- Housing of a robot's hollow waist drive: holds motor and bearings, and keeps the gear's grease out of the motor. 100 a year.
- Datum: face toward the gear, + toward the gear, mm.
- Gear: ring Ø142 with a Ø115 register. Twelve M5 on Ø132, every 30° from 15°, pass through into the stand; two more, at 90° and 270°, hold gear to frame. An O-ring, 117 × 1, seals the face.
- Stand: seat at −8, bore Ø120, 6 mm pin on Ø132 at 0°.
- Two ball bearings 58 × 7, at −11 to −4 and 3 to 10; a shaft seal 52 × 4 between them.
- Stator Ø108 from −11 to −34, clocked by a radial M3 at −22.5, 270°. Its windings, Ø77 to Ø103, reach −6.6 and need 1.5 of air at 200 V.
- Brake closes the end at −39; three M3 on Ø114 at 90°, 210°, 330°.
- Peak torque 333 N m, through the flange.

Everything here is concentric, so the frame is turned from aluminium 6061 and then drilled. The bearing bores are 0.01 mm under size. Warming the frame to 80 °C opens them by 58 × 0.000023 × 60 = 0.08 mm, so the rings drop in and are tight when cold.

The 8 mm flange is clamped between gear and stand. Twelve M5 at 8 kN with friction 0.15 hold 12 × 8,000 × 0.15 × 0.066 = 950 N m, nearly three times the peak. Behind the flange the frame sees only the small torques of motor and brake.

A 6 mm web joins the flange to a Ø62 hub. The hub reaches forward into the gear and back into the windings, which keeps the drive short. Between its bearing seats a land, 7 wide and bored Ø52, parts the outer rings and holds the seal.

A recess to Ø106 gives the windings 1.6 mm of air and leaves a 1 mm ledge that stops the stator. The wall outside the stator is 6 mm, just enough for the M3 threads.

The part in build123d (millimetres):

```python
"""Frame 32. z = 0 is the drive's output face, so the brief's datum, the face toward the gear, lies at z = -38; + is toward the gear in both."""

import math
from dataclasses import dataclass
from build123d import *

PITCH = {2: 0.4, 2.5: 0.45, 3: 0.5, 4: 0.7, 5: 0.8, 6: 1, 8: 1.25, 12: 1.75}
CLEAR = {2: 2.4, 2.5: 2.9, 3: 3.4, 4: 4.5, 5: 5.5, 6: 6.6, 8: 9, 12: 14}
LEAD_IN, PILOT_PLAY, SEAT_PLAY, DOWEL_PLAY = 0.5, 0.04, 0.1, 0.02


@dataclass(eq=False)
class Actuator:
    """Gear, motor, brake and encoder round one hollow shaft. z = 0 is the output face, and the rest lies below it."""

    size: int
    flange_d: float
    flange_t: float
    body_d: float
    ring_pcd: float
    ring_screw: float
    out_d: float
    out_pcd: float
    out_screw: float
    gear_d: float
    gear_l: float
    wave_l: float
    web_t: float
    shaft_d: float
    liner_d: float
    bearing: tuple  # number, outside, width, and the land between the two
    oil_seal: tuple  # outside and width of the thin-section seal on the shaft
    liner_seal: tuple  # bore, outside and width of that on the liner's sleeve
    snap_ring: tuple  # DIN 5417 light series: groove, thickness, radial width
    preload: int  # on the bearings, N: more than the wave generator's thrust at peak torque
    stator_d: float
    rotor_d: float
    stack_l: float
    brake_l: float
    magnet_d: float  # of the code disc
    small_screw: float
    watts: int
    amps: float
    gear_torque: tuple  # the gear's rated and repeated peak torque, N m
    torque: tuple
    brake_torque: float  # at the motor: three times what weight and payload ask
    pocket_play: float = 2  # round the gear, in the link that it drives
    dowel_angle: float = 180  # in the output

    def __post_init__(self):
        self.bearing_d, self.bearing_w, self.land_w = self.bearing[1:]
        self.seat_z = -(self.gear_l + self.flange_t)
        self.web_z = -(self.gear_l + self.web_t)
        self.hub_z = self.web_z - HUB_PROUD
        self.nose_z = self.hub_z + 2 * self.bearing_w + self.land_w
        self.collar_z = WAVE_Z - self.wave_l
        self.stack_z = self.hub_z - self.stack_l
        self.frame_z = self.stack_z - REAR_WINDING - 2
        self.brake_z = self.frame_z - self.brake_l
        self.rear_z = self.brake_z - CAP_L
        self.hub_d = self.bearing_d + 4
        self.pilot_d = self.out_d - PILOT_PLAY + SEAT_PLAY
        self.pocket_d = self.flange_d + self.pocket_play
        self.code_z = self.brake_z - 2
        self.board_z = self.brake_z - POST_L
        self.tail_z = self.board_z - 0.2
        self.floor_z = self.tail_z - 0.6
        self.flat_z = self.hub_z - 3
        self.hub_bore = self.shaft_d - CENTRING_PLAY - BEARING_PRESS
        self.shaft_bore = self.liner_d + 1
        self.seal_z = (self.hub_z + self.nose_z) / 2
        self.liner_bore = self.liner_d - 2 * LINER_WALL
        self.liner_end = self.rear_z + LINER_END_GAP
        self.liner_flange_d = self.gear_d + 4.5
        self.bush_d = self.liner_d + 2 * BUSH_WALL
        self.sleeve_d, self.wave_bore = self.liner_seal[:2]
        self.flange_ring, self.brim_ring = self.gear_d + 1, self.out_d + 3  # bores of the O-rings
        self.wave_pcd = self.wave_bore + 2 * self.small_screw + 2.5
        self.collar_d = self.wave_pcd + 2 * self.small_screw + 0.5
        self.cap_pcd = (self.body_d + self.stator_d) / 2
        self.lining_d = self.stator_d - 20
        self.lead_r = self.stator_d / 2 - MOTOR_LEAD[0] - 0.3
        self.board_x = self.magnet_d / 2 + SENSOR_GAP - SENSOR_X
        self.dowel = (self.out_screw, 2 * math.ceil(1.2 * self.out_screw))
        self.rim_shows = self.size == 17  # at the wrist, where it is painted
        self.gear_angles = range(30, 360, 30) if self.rim_shows else (90, 270)  # gear to frame


WAVE_Z = -3.5
HUB_PROUD = 6
STATOR_LEDGE = 1
REAR_WINDING = 3
CAP_L = 11
SPIGOT_L = 1
POST_L = 6
LINER_WALL = 0.5
LINER_END_GAP = 0.8
BUSH_WALL = 1.5
CORD_GROOVE = (1.5, 0.75)
CORD_STRETCH = 0.2
BEARING_PRESS = 0.01
CENTRING_PLAY = 0.01
MOTOR_LEAD = (1.5, 6)
SENSOR_X, SENSOR_GAP = 19.2, 2.2  # the angle sensor's middle, on the board and from the magnet's rim
SIZES = {  # the gears' outsides and bolt circles are those of the catalogue's hat-type units
    17: Actuator(17, flange_d=80, flange_t=5, body_d=60, ring_pcd=74, ring_screw=3, out_d=60, out_pcd=54, out_screw=3,
                 gear_d=43, gear_l=22, wave_l=6, web_t=3, shaft_d=20, liner_d=16, bearing=(6804, 32, 7, 4),
                 oil_seal=(26, 4), liner_seal=(18, 24, 3), snap_ring=(19.2, 1.2, 1.75), preload=100,
                 stator_d=51, rotor_d=36, stack_l=9, brake_l=11, magnet_d=34, small_screw=2,
                 watts=100, amps=0.9, gear_torque=(31, 70), torque=(22, 66), brake_torque=0.5, pocket_play=1, dowel_angle=202.5),
    20: Actuator(20, flange_d=90, flange_t=10, body_d=75, ring_pcd=83, ring_screw=3, out_d=72, out_pcd=62, out_screw=4,
                 gear_d=51, gear_l=27, wave_l=7, web_t=3, shaft_d=25, liner_d=20, bearing=(6805, 37, 7, 5),
                 oil_seal=(32, 4), liner_seal=(22, 28, 4), snap_ring=(24, 1.2, 1.75), preload=120,
                 stator_d=65, rotor_d=47, stack_l=16.5, brake_l=13, magnet_d=44, small_screw=2.5,
                 watts=250, amps=2, gear_torque=(52, 107), torque=(52, 107), brake_torque=1.5),
    25: Actuator(25, flange_d=110, flange_t=9, body_d=92, ring_pcd=102, ring_screw=4, out_d=88, out_pcd=77, out_screw=5,
                 gear_d=63, gear_l=31, wave_l=9, web_t=4, shaft_d=30, liner_d=25, bearing=(6806, 42, 7, 5),
                 oil_seal=(37, 4), liner_seal=(28, 35, 4), snap_ring=(29, 1.5, 2.3), preload=180,
                 stator_d=82, rotor_d=55, stack_l=17, brake_l=14, magnet_d=54, small_screw=2.5,
                 watts=400, amps=2.5, gear_torque=(87, 204), torque=(87, 204), brake_torque=2.5),
    32: Actuator(32, flange_d=142, flange_t=8, body_d=120, ring_pcd=132, ring_screw=5, out_d=114, out_pcd=100, out_screw=6,
                 gear_d=81, gear_l=38, wave_l=11, web_t=5, shaft_d=45, liner_d=40, bearing=(6809, 58, 7, 7),
                 oil_seal=(52, 4), liner_seal=(45, 52, 4), snap_ring=(43.8, 1.5, 2.3), preload=230,
                 stator_d=108, rotor_d=74, stack_l=23, brake_l=17, magnet_d=76, small_screw=3,
                 watts=550, amps=2.9, gear_torque=(137, 333), torque=(137, 333), brake_torque=4),
}
RING_ANGLES = range(15, 360, 30)  # through gear and frame into the stand
SEAT_DOWEL_ANGLE = 0
CAP_ANGLES = (90, 210, 330)
STATOR_SCREW = (3, 5)
STATOR_SCREW_ANGLE = 270


def turned(profile, plane=Plane.XY):
    """A solid of revolution about the plane's z, from (r, z) corners."""
    with BuildPart() as part:
        with BuildSketch(Plane(plane.origin, x_dir=plane.x_dir, z_dir=-plane.y_dir)):
            with BuildLine():
                Polyline(*profile, close=True)
            make_face()
        revolve(axis=Axis(plane.origin, plane.z_dir))
    return part.part


def tube(outside, inside, z0, z1, plane=Plane.XY):
    return turned([(inside / 2, z0), (outside / 2, z0), (outside / 2, z1), (inside / 2, z1)], plane)


def polar(pcd, angles):
    return [(pcd / 2 * math.cos(math.radians(a)), pcd / 2 * math.sin(math.radians(a))) for a in angles]


def spots(points, z=0, plane=Plane.XY):
    """Places on a face, each with its z pointing out of the material."""
    return [plane.location * Pos(x, y, z) for x, y in points]


def under(points, z=0, plane=Plane.XY):
    return [place * Rot(180, 0, 0) for place in spots(points, z, plane)]


def sideways(points):
    """Places on upright faces, from x, y, z and heading."""
    return [Pos(x, y, z) * Rot(0, 0, heading) * Rot(0, 90, 0) for x, y, z, heading in points]


def pilot_depth(d, depth):
    return depth + 3 * PITCH[d]


def drill(places, d, depth):
    add([tube(d, 0, -depth, 0).moved(place) for place in places], mode=Mode.SUBTRACT)


def tap(places, d, depth):
    """Blind threads at their major diameter, with the tap drill's hole below them."""
    r, end = (d - PITCH[d]) / 2, -pilot_depth(d, depth)
    hole = turned([(0, 0), (d / 2, 0), (d / 2, -depth), (r, -depth), (r, end), (0, end - 0.36 * r)])
    add([hole.moved(place) for place in places], mode=Mode.SUBTRACT)


def thread_depth(d):
    return 2 * d + 1


def spigot_d(a):
    return a.out_d + 1


def frame_outside(a):
    """From the gear's end to the brake's."""
    front, body, spigot = -a.gear_l, (a.body_d - SEAT_PLAY) / 2, (spigot_d(a) - CENTRING_PLAY) / 2
    return [(a.hub_d / 2, a.nose_z), (a.hub_d / 2, front + SPIGOT_L), (spigot, front + SPIGOT_L), (spigot, front), (a.flange_d / 2, front),
            (a.flange_d / 2, a.seat_z), (body, a.seat_z), (body, a.frame_z + LEAD_IN), (body - LEAD_IN, a.frame_z)]


def frame_inside(a):
    """From the brake's end to the gear's: the stator's seat, the rear bearing's, the land that holds the seal and parts the outer rings, the front bearing's."""
    stator, bearing, land = a.stator_d / 2, (a.bearing_d - BEARING_PRESS) / 2, a.oil_seal[0] / 2
    rear, front = a.hub_z + a.bearing_w, a.nose_z - a.bearing_w
    return [(stator + 0.3, a.frame_z), (stator, a.frame_z + 0.3), (stator, a.hub_z), (bearing + 0.3, a.hub_z), (bearing, a.hub_z + 0.3), (bearing, rear), (land, rear),
            (land, front - 0.3), (land + 0.3, front), (bearing, front), (bearing, a.nose_z - LEAD_IN), (bearing + LEAD_IN, a.nose_z)]


def stator_screw_spot(a, d):
    """On this diameter, the radial set screw whose tip clocks the bonded stator in a dimple."""
    return sideways([(*polar(d, [STATOR_SCREW_ANGLE])[0], (a.hub_z + a.stack_z) / 2, STATOR_SCREW_ANGLE)])[0]


def cut_ring_groove(bore, z):
    """For an O-ring of this bore, which seals against a face at z. It is stretched over the inner wall, and so stays put while the joint is closed."""
    width, depth = CORD_GROOVE
    add(tube(bore + CORD_STRETCH + 2 * width, bore + CORD_STRETCH, z - depth, z), mode=Mode.SUBTRACT)


a = SIZES[32]

with BuildPart() as part:
    add(turned(frame_outside(a) + frame_inside(a)))
    add(tube(a.stator_d - 2 * STATOR_LEDGE, a.hub_d, a.hub_z, a.web_z), mode=Mode.SUBTRACT)  # room for the end windings
    cut_ring_groove(a.brim_ring, -a.gear_l)
    drill(spots(polar(a.ring_pcd, RING_ANGLES), -a.gear_l), CLEAR[a.ring_screw], a.flange_t)
    drill(spots(polar(a.ring_pcd, a.gear_angles), -a.gear_l), a.ring_screw, a.flange_t)
    drill(spots(polar(a.ring_pcd, [SEAT_DOWEL_ANGLE]), -a.gear_l), a.dowel[0] - DOWEL_PLAY, a.flange_t)
    tap(under(polar(a.cap_pcd, CAP_ANGLES), a.frame_z), a.small_screw, thread_depth(a.small_screw) + 2)
    drill([stator_screw_spot(a, a.body_d)], STATOR_SCREW[0], a.body_d - a.stator_d)

result = part.part
```
